- In a cryopump's drive, a crank moves a yoke to and fro on round rods. This part keeps the yoke from turning about them.
- Datum: the rods' axis and the floor of the housing's well. "Behind" means away from the motor.
- Yoke: hardened, ground back face 5 mm behind the axis, 60 mm wide and 38 high, corners rounded 12 mm. Its lower edge travels from 2 to 26 mm above the floor, 72 times a minute.
- Crank pin: 8 mm, sticking out 1 mm behind the yoke. It circles at 12 mm radius about a point 33 mm above the floor.
- Well: 76 mm bore, centred 8 mm in front of the axis. Its floor has M4 threads 12.5 mm behind the axis, 20 mm to each side.
- Twist: 20 N of slot friction x 3.5 mm = 0.07 N·m.
- Dry helium, no lubricant, three years between overhauls.
- Quantity: 1,200 a year.

Round rods leave the yoke free to turn, so something has to bear on its flat back. Two pads do it, one toward each edge: whichever way the yoke twists, one of them stops it. At the yoke's edge the force is only 0.07 N·m / 0.03 m = 2.3 N, which lets me use acetal, running dry on ground steel.

The pads stand 0.1 mm behind the yoke, so it can turn by no more than 0.2 degrees. Both are milled in one cut, to lie in one plane. The 4.5 mm holes leave the M4 screws enough play to set that gap on a feeler.

Between the pads the face is cut back 1.9 mm. The crank pin comes 0.9 mm past the pads' plane, so it clears by 1 mm, and by 0.6 mm at the recess's rounded corners.

The block is 40 mm high. With the yoke at the top of its stroke, up to 14 mm of its back still lies against the pads, less toward its rounded corners. The rear corners follow the well's wall with 0.5 mm to spare.

The part in FreeCAD (millimetres):

```python
"""Yoke guide."""

import FreeCAD as App
import Part
from FreeCAD import Vector

YOKE = (60, 38, 10)
CRANKCASE_X = 8
WELL_D = 76
YOKE_GUIDE, YOKE_PLAY = (15, YOKE[0], 40), 0.1  # two pads behind the yoke keep it from turning
GUIDE_SCREWS = [Vector(-12.5, -20, 0), Vector(-12.5, 20, 0)]
GUIDE_SCREW_D = 4.5

length, width, height = YOKE_GUIDE
guide = Part.makeBox(length, width, height, Vector(-YOKE[2] / 2 - YOKE_PLAY - length, -width / 2, 0))
guide = guide.common(Part.makeCylinder(WELL_D / 2 - 0.5, height, Vector(CRANKCASE_X, 0, 0)))

# room for the crank pin
room = Part.makeBox(14, 40, height, Vector(-7, -20, 0))
room = room.makeFillet(6, [e for e in room.Edges if e.BoundBox.ZLength > height / 2])
guide = guide.cut(room)

for place in GUIDE_SCREWS:
    guide = guide.cut(Part.makeCylinder(GUIDE_SCREW_D / 2, height, place))

result = guide.removeSplitter()
Part.show(result)
```
